Turning base of a robot's sensor stand, 5 a year, for splashing water and grit.

Datum: pan axis; z = 0 is 8 mm above a fixed plate of 100 mm diameter. On that plate lies a felt ring, 101 mm outside, 7 mm high.
- Two bearings, 20 x 32 x 7 mm, 4 mm apart, from z = 0 up. A 50 mm retainer holds them from below with three M3 screws on a 43 mm circle, at 60°, 180° and 300°.
- A floor plate rests on you at z = 4, with a 38.4 mm hole. Screws from below pass through you: M4 at (±7, ±44), M3 at (±8, -31).
- M4-threaded sensors at (28.9, -2.1) and (42.8, 4.5); a 5 mm stop pin at (-36, 0).
- A fixed gear begins at z = 21.

Loads: 30 N of weight, 3 N m tipping with shocks, 4 N m against the stop.

The bearing seat and the skirt must run true to each other, so both are turned in one chucking, from 6061. The holes follow in a jig, then paint, with the bearing seat, the retainer's face round it and all holes masked: a coat of 0.05 mm would take 0.1 mm off the seat's diameter, five times its press of 0.02 mm.

The disc is 4 mm thick and 106 mm across. Its rim hangs 4 mm down as a skirt with a 100 mm bore. That presses lightly on the 101 mm felt, and water drips off outside it.

A 38 mm boss rises to z = 20, 1 mm below the gear. Its seat is 31.98 mm, a light press for the bearings, and 18 mm deep for the two and their gap. A lip at the top, with a 28 mm bore, holds the upper outer ring. The wall is 3 mm. With bearing centres 11 mm apart, 3 N m loads each with 3 / 0.011 = 270 N.

The floor's screws are countersunk, so their heads don't hang into the 8 mm gap. The stop pin, pressed into the disc, takes 4 / 0.036 = 111 N.

CAD program (build123d, mm):

```python
"""Pan hub. The round skirt under the housing, and the seat of both pan bearings; z = 0 is the underside of its disc."""

import math
from build123d import *

CLEAR = {2.5: 2.9, 3: 3.4, 4: 4.5, 5: 5.5, 6: 6.6, 8: 9}  # clearance holes, ISO 273
SINK = 2.24  # countersink over thread diameter, ISO 10642
PRESS = 0.02
PAN_RANGE = 170
PLATE_D = 100
HUB_D = 106
SKIRT_H = 4
HUB_T = 4
PAN_BEARING, PAN_GAP = (20, 32, 7, 23.8), 4  # 6804
PAN_STACK = 2 * PAN_BEARING[2] + PAN_GAP
HUB_BOSS_D = 38
HUB_LIP = 2
RETAINER_PCD = 43
STOP_PIN_R = 36
PAN_TRACKS = (29, 43)
HALL_TRIP = 3
MODULE = 1
WORM_D = 14
PAN_TEETH = 40
TILT_TEETH = 60
PAN_CENTRES, TILT_CENTRES = [(WORM_D + MODULE * teeth) / 2 for teeth in (PAN_TEETH, TILT_TEETH)]
CAGE_SCREWS = [(-8, 4), (8, 4)]
UPRIGHT_T = 8
UPRIGHT_Y = 40
UPRIGHT_SCREWS = 14


def polar(radius, degrees):
    return radius * math.cos(math.radians(degrees)), radius * math.sin(math.radians(degrees))


def circle_of(count, diameter, start=0):
    return [polar(diameter / 2, start + 360 * k / count) for k in range(count)]


def corners_of(width, height):
    return [(x * width / 2, y * height / 2) for y in (-1, 1) for x in (-1, 1)]


def outline(points, plane=Plane.XY, rounds=None):
    """A closed outline; rounds gives a radius for the corners, or for some of them by number."""
    with BuildSketch(plane) as sketch:
        with BuildLine():
            Polyline(*points, close=True)
        make_face()
        for k, radius in (rounds if isinstance(rounds, dict) else dict.fromkeys(range(len(points)), rounds) if rounds else {}).items():
            fillet(sketch.vertices().sort_by_distance((*points[k], 0))[0], radius)
    return sketch.sketch


def half_section(points, rounds=None):
    """Radius and height of a turned piece."""
    return outline(points, Plane.XZ, rounds)


UPRIGHT_FEET = corners_of(UPRIGHT_SCREWS, 2 * UPRIGHT_Y + UPRIGHT_T)
PAN_CAGE_FEET = [(-x, -PAN_CENTRES - y) for x, y in CAGE_SCREWS]
PAN_SWITCHES = [polar(r, side * (180 - PAN_RANGE - math.degrees(HALL_TRIP / r))) for side, r in zip((-1, 1), PAN_TRACKS)]


def floor_screws():
    return [(4, UPRIGHT_FEET), (3, PAN_CAGE_FEET)]


r, boss, seat, c = HUB_D / 2, HUB_BOSS_D / 2, (PAN_BEARING[1] - PRESS) / 2, 0.5
top, skirt = PAN_STACK + HUB_LIP, PLATE_D / 2
with BuildPart() as hub:
    revolve(half_section([(seat + c, 0), (skirt, 0), (skirt, -SKIRT_H), (r - c, -SKIRT_H), (r, c - SKIRT_H), (r, HUB_T), (boss, HUB_T), (boss, top - c), (boss - c, top), (seat - 2, top), (seat - 2, PAN_STACK), (seat, PAN_STACK), (seat, c)]), Axis.Z)
    for d, places in floor_screws():
        with Locations(*[Pos(x, y) * Rot(180, 0, 0) for x, y in places]):
            CounterSinkHole(CLEAR[d] / 2, SINK * d / 2, HUB_T, 90)
    with BuildSketch():
        with Locations(*circle_of(3, RETAINER_PCD, 60)):
            Circle(3 / 2)
        with Locations(*PAN_SWITCHES):
            Circle(4 / 2)
        with Locations((-STOP_PIN_R, 0)):
            Circle((5 - PRESS) / 2)
    extrude(amount=HUB_T, mode=Mode.SUBTRACT)

result = hub.part
```
